In a hydraulic vane actuator, oil can slip from one side of the vane to the other round the end of the rotor's hub. One ring at each end must shut that way, and also locate the rotor endwise.

- Datum: the flat end of the chamber. A pocket in it is 56 mm across and 3 mm deep.
- The shaft through it is 45 mm in diameter. It runs in a bush of 50 mm outside diameter, whose end lies flush with the pocket's floor.
- The steel hub is 56 mm across. Its end face stands 0.08 mm from the datum with the rotor centred.
- The vane's ends must not touch the chamber's ends.
- Up to 21 MPa of oil on one side of the vane, none on the other.
- Slow swings at 20°/s or less, with up to 1.5 kN of thrust from the arm's weight.
- Thirty-two a year.

The ring has to be as wide as the hub, because any step between them would be a path for the oil. It fills the 56 mm pocket and is 3.05 mm high, so it stands 0.05 mm proud. That leaves 0.03 mm of play to the hub at each end, and the rotor meets the ring before the vane can meet the chamber.

A plain ring would leak through this play. A rebate in its back, 2 mm wide and 1.2 mm deep, takes an O-ring of 1.5 mm cord. Squeezed by a fifth, it pushes the ring onto the hub and seals behind it as well.

Acetal slides on steel in oil and is stiff enough to act as a thrust washer. The 1.5 kN rests on the back inside the rebate, 498 mm², with 3 MPa. Two thirds of that area is the end of the bush, which must not stand proud, or it takes up the play. If it is pressed in a little too deep, the floor round its chamfered hole, 113 mm², bears 13 MPa, which acetal still stands. The bore is 45.5 mm, clear of the shaft, since bushes guide that. It is a turned part with no other features.

CAD program (CadQuery, mm):

```python
"""Large hub seal. z = 0 is its back, on the pocket's floor, 3 mm behind the chamber's end; z looks toward the hub."""

import cadquery as cq

hub, shaft = 56, 45
pocket, proud = 3, 0.05
width, depth = 2, 1.2
top = pocket + proud

result = (
    cq.Workplane("XY")
    .circle(hub / 2 - width)
    .extrude(depth)
    .faces(">Z")
    .workplane()
    .circle(hub / 2)
    .extrude(top - depth)
    .faces(">Z")
    .workplane()
    .hole(shaft + 0.5)
)
```
